Design the bracket that holds a horizontal equipment plate on a robot's central column, one on each side of the column. The column's face lies 20 mm from its axis and has an upright slot on its centre line that takes M6 slot nuts; the 4 mm plate rests on the bracket and has two M4 threads 43 mm from the axis, 9 mm either side of the centre line, and its opening starts 20.5 mm from the axis. Somebody leaning on the plate's rim brings the load on one bracket to 160 N, downward at the M4 threads, and twelve brackets are needed a year for dry indoor use.

An angle below the plate does this with one bend. It is laser-cut from 3 mm aluminium 5052, which bends without cracking, and folded with a 4 mm inside radius. Both legs are 34 mm long and the width is 32 mm, which leaves metal outside the two plate holes at 18 mm spacing.

The load acts 21.5 mm from the middle of the upright leg: 160 × 21.5 = 3.4 N m. The weakest section, at the column screw, is 25.4 × 3 mm with a modulus of 38 mm³, so it sees about 90 MPa, well under the sheet's yield.

The upright leg has a single 6.6 mm hole 23 mm below the plate. That leaves 11 mm of leg beneath the screw to press on the column, and the screw's pull is then 160 × 23 / 11 = 335 N, little for M6. Two 4.5 mm holes in the level leg let the M4 screws enter from below, so the plate's top stays clear.

The model, in CadQuery:

```python
"""Ring angle."""

import cadquery as cq

BOTH = (1, -1)

CLEAR = {2: 2.4, 2.5: 2.9, 3: 3.4, 4: 4.5, 5: 5.5, 6: 6.6, 8: 9}
SPINE = 40
ANGLE_T, ANGLE_LEG, ANGLE_W = 3, 34, 32
ANGLE_RING_SEATS = [(0, s * 9) for s in BOTH]


def bent_section(thickness, radius):
    """The section of a bent sheet, from its thickness and inside radius."""
    x, outer = SPINE / 2, radius + thickness
    return (
        cq.Workplane("XZ")
        .moveTo(x, -ANGLE_LEG)
        .lineTo(x, -outer)
        .tangentArcPoint((x + outer, 0), relative=False)
        .lineTo(x + ANGLE_LEG, 0)
        .lineTo(x + ANGLE_LEG, -thickness)
        .lineTo(x + outer, -thickness)
        .tangentArcPoint((x + thickness, -outer), relative=False)
        .lineTo(x + thickness, -ANGLE_LEG)
        .close()
    )


angle = (
    bent_section(ANGLE_T, ANGLE_T + 1)
    .extrude(ANGLE_W / 2, both=True)
    .faces(">Z")
    .workplane(origin=(SPINE / 2 + 23, 0, 0))
    .pushPoints(ANGLE_RING_SEATS)
    .hole(CLEAR[4], ANGLE_T)
    .faces("<X")
    .workplane(origin=(SPINE / 2, 0, -23))
    .hole(CLEAR[6], ANGLE_T)
)

result = angle
```
